Our toy bear boxes a light ball, and each of his two arms ends in a boxing glove. Design the glove; we use 100,000 a year.

- Each arm ends in a plush-covered stub, 16.1 mm in diameter, which reaches 21 mm past the wrist. The glove goes over it, is glued, and must sit straight.
- It strikes a hollow polystyrene ball 57 times a minute, with less than 0.5 N, and must not mark it.
- A child may lift the whole toy by one glove, which is 7 N.
- It must look like a boxing glove, with a thumb, and be large for the bear: roughly as long as his forearm is thick, twice over.
- The drive is weak, so the glove has to be light.
- Right and left arms hold it at different angles.

Light, soft and bulky means hollow, so the glove is blown in PVC with a 1.2 mm wall. It gives a little when it meets the ball. The blows are too soft to mark the ball, but ordinary soft PVC can: if the toy is switched off with a glove against the ball, plasticiser creeps into the polystyrene and softens it. The PVC must therefore be a grade with a polymeric plasticiser, which hardly migrates.

It is 53 mm long and 33 mm wide at the knuckles, and about 39 mm deep with the thumb. The two sides of this shape are alike, so a single glove fits either hand, and one mould makes all 100,000. The mould parts along thumb and knuckles, the widest outline, and leaves a 0.3 mm ridge there that reads as a seam.

The cuff is 18.6 mm outside, which leaves a 16.2 mm bore for the stub. It stays straight for the first 10 mm, so that the glove sits true and the glue has some 500 mm² to hold on; 7 N is little for that. The cuff is also the neck through which the glove is blown, and is then cut open, so no other hole is needed.

The part in FreeCAD (millimetres):

```python
"""Glove."""

import math
import FreeCAD as App
import Part
from FreeCAD import Vector

GLOVE_WALL, CUFF_R, GLOVE_SEAM = 1.2, 9.3, 0.3


def row(z, x0, x1, y0, y1, n=2):
    return z, x0, x1, y0, y1, n, (y0 + y1) / 2


def disc(z, r):
    return row(z, -r, r, -r, r)


def dome(r, depth, tip=0.1):
    """Rows that close the section r over depth, down to a flat of tip times its size."""
    z, x0, x1, y0, y1, n, mid = r
    x, y = (x0 + x1) / 2, (y0 + y1) / 2
    turns = [math.acos(tip) * k / 10 for k in range(1, 11)]
    rows = []
    for a in turns:
        f = math.cos(a)
        rows.append((z + depth * math.sin(a) / math.sin(turns[-1]), x + (x0 - x) * f, x + (x1 - x) * f, y + (y0 - y) * f, y + (y1 - y) * f, 2 + (n - 2) * f, y + (mid - y) * f))
    return rows if depth > 0 else rows[::-1]


KNUCKLES = row(37, -16.5, 16.5, -24, 7, 2.2)
FIST = [disc(-4, CUFF_R), disc(10, CUFF_R), row(16, -11.5, 11.5, -13.5, 10), row(26, -15, 15, -21, 9, 2.1), KNUCKLES, *dome(KNUCKLES, 16)]
THUMB_ROOT = row(23, -10.5, 10.5, -5, 12.5)
THUMB_END = row(31, -11, 11, -2.5, 14.5)
THUMB = [*dome(THUMB_ROOT, -13, 0.25), THUMB_ROOT, THUMB_END, *dome(THUMB_END, 10, 0.2)]


def eased(rows, count):
    """So many rows at even steps, on curves that pass through the given ones and never overshoot them."""
    steps = [math.hypot(b[0] - a[0], max(abs(v - u) for u, v in zip(a[1:5], b[1:5]))) for a, b in zip(rows, rows[1:])]
    rates = [[(v - u) / h for u, v in zip(a, b)] for a, b, h in zip(rows, rows[1:], steps)]
    slopes = [rates[0], *([2 * p * q / (p + q) if p * q > 0 else 0 for p, q in zip(a, b)] for a, b in zip(rates, rates[1:])), rates[-1]]
    out = []
    for i in range(count):
        s, k = i * sum(steps) / (count - 1), 0
        while k < len(steps) - 1 and s > steps[k]:
            s, k = s - steps[k], k + 1
        t, h = s / steps[k], steps[k]
        out.append([(1 + 2 * t) * (1 - t) ** 2 * a + t * (1 - t) ** 2 * h * p + t * t * (3 - 2 * t) * b + t * t * (t - 1) * h * q for a, b, p, q in zip(rows[k], rows[k + 1], slopes[k], slopes[k + 1])])
    return out


def section(r, around):
    z, x0, x1, y0, y1, n, mid = r
    points = []
    for k in range(around):
        angle = math.radians(360 * (k + 0.4) / around + 45)
        c, s = math.cos(angle), math.sin(angle)
        full = (abs(c) ** n + abs(s) ** n) ** (1 / n)
        y = mid + s / full * (y1 - mid if s > 0 else mid - y0)
        points.append(Vector((x0 + x1) / 2 + c / full * (x1 - x0) / 2, y, z))
    return points


def sculpted(rows, inset, count, around=24):
    """A smooth solid lofted through rows along z, with its side set in by inset (out, if that is negative); a closed end moves with the side."""
    rings = [section(r, around) for r in eased(rows, count)]
    wires = []
    for i, ring in enumerate(rings):
        before, after = rings[max(i - 1, 0)], rings[min(i + 1, count - 1)]
        points = []
        for j, p in enumerate(ring):
            normal = (ring[(j + 1) % around] - ring[j - 1]).cross(after[j] - before[j])
            normal.normalize()
            points.append(p - normal * inset)
        if i in (0, count - 1):
            level = sum(p.z for p in points) / around
            points = [Vector(p.x, p.y, level) for p in points]
        curve = Part.BSplineCurve()
        curve.interpolate(Points=points, PeriodicFlag=True, Parameters=[float(k) for k in range(around + 1)])
        wires.append(Part.Wire([curve.toShape()]))
    return Part.makeLoft(wires, True, False, False, 8)


def glove_form(inset):
    return sculpted(FIST, inset, count=30).fuse(sculpted(THUMB, inset, count=20, around=16))


def redrawn(wire):
    """The wire in lines, arcs and plain splines that meet exactly at its corners."""
    corners = [v.Point for v in wire.Vertexes]
    edges = []
    for e in wire.OrderedEdges:
        points = e.discretize(15)
        for end in (0, -1):
            points[end] = min(corners, key=lambda c: c.distanceToPoint(points[end]))
        if isinstance(e.Curve, (Part.Line, Part.LineSegment)):
            curve = Part.LineSegment(points[0], points[-1])
        elif isinstance(e.Curve, Part.Circle):
            curve = Part.Arc(points[0], points[7], points[-1])
        else:
            curve = Part.BSplineCurve()
            curve.interpolate(points)
        edges.append(curve.toShape())
    return Part.Wire(edges)


def glove_seam(form):
    """The ridge that the mould's parting leaves, over thumb and knuckles."""
    half = form.common(Part.makeBox(1, 400, 500, Vector(0, -200, -200)))
    outline = min(half.Faces, key=lambda f: f.CenterOfMass.x).makeOffset2D(GLOVE_SEAM)
    profile = Part.Face(redrawn(outline.Faces[0].OuterWire))
    left = profile.extrude(Vector(-GLOVE_SEAM, 0, 0))
    right = profile.extrude(Vector(GLOVE_SEAM, 0, 0))
    return left.fuse(right).removeSplitter()


form = glove_form(0)
seam = glove_seam(form)
glove = form.fuse(seam)
glove = glove.common(Part.makeBox(400, 400, 300, Vector(-200, -200, 0)))
glove = glove.cut(glove_form(GLOVE_WALL))

result = glove
Part.show(result)
```
